- Seals the service lid of an outdoor robot's hull against rain, dust and mud (IP54). The lid is opened for service and closed again on the same seal.
- Datum: centre of the opening.
- Lid: flat aluminium, 894 x 492, corners cut by 52.
- Opening below it: 850 x 450, corners cut by 40, with four notches 8 wide, for a hex key, that run out to 237 from the long centreline. On the robot's left they lie 293 ahead of the short centreline and 337 behind it; on its right, 337 ahead and 293 behind.
- 34 M5 screws round the edge, in rows 236 from the long centreline and 436 from the short one, with one near each corner. They go into closed inserts whose heads are 10 across and stand 2 proud of the hull. The lid comes down hard on these heads.
- 300 a year.

The insert heads stop the lid 2 mm above the hull, so the squeeze depends on the seal's thickness and not on how hard somebody tightens the screws. A sheet 3 mm thick is pressed to 2, a third of its height. Soft closed-cell EPDM foam takes that easily and doesn't soak up water.

The ring is cut in one piece, without joints, and its underside is self-adhesive. The notches make it handed: with the adhesive on the other face it would still fit the inserts, but cover the hull's notches and block the hex key. It stays on the hull when the lid comes off.

Its outline follows the lid and its inside follows the opening, notches included, so a tool still passes. That gives 21 mm of foam along the sides, 22 at the ends and 9 beyond each notch.

The holes are 11 mm, half a millimetre clear round each insert head. Foam caught under the lid on top of a head would hold it off its stop. At the side rows 4.5 mm of foam remains outside each hole and 5.5 inside. Two of these holes lie beside a notch, with 3.8 mm between, the narrowest foam in the ring.

The model, in CadQuery:

```python
"""Lid gasket. Closed-cell EPDM, self-adhesive on its underside, z = 0. X points to the robot's front, Y to its left."""

import cadquery as cq

WHEELBASE = 630
AXLE_X = WHEELBASE / 2
STATIONS = {"front left": (1, 1), "front right": (1, -1), "rear right": (-1, -1), "rear left": (-1, 1)}
HATCH, LID, HATCH_CORNER = (850, 450), (894, 492), 40
LID_SCREWS = [*((x, s * 236) for x in range(-360, 361, 80) for s in (-1, 1)), *((s * 436, y) for y in range(-160, 161, 80) for s in (-1, 1)),
              *((sx * 413, sy * 213) for sx, sy in STATIONS.values())]
GASKET = 3
LID_NUT_HEAD = 10
PINCH_X = 22


def cut_corners(size, corner):
    return cq.Workplane("XY").rect(*size).extrude(GASKET).edges("|Z").chamfer(corner)


def hatch():
    """The opening, with its four notches for a hex key."""
    notches = (
        cq.Workplane("XY")
        .pushPoints([(sx * AXLE_X - sy * PINCH_X, sy * HATCH[1] / 2) for sx, sy in STATIONS.values()])
        .slot2D(24, 8, 90)
        .extrude(GASKET)
    )
    return cut_corners(HATCH, HATCH_CORNER).union(notches)


def lid(holes):
    screws = cq.Workplane("XY").pushPoints(LID_SCREWS).circle(holes / 2).extrude(GASKET)
    return cut_corners(LID, HATCH_CORNER + 12).cut(screws)


result = lid(LID_NUT_HEAD + 1).cut(hatch())
```
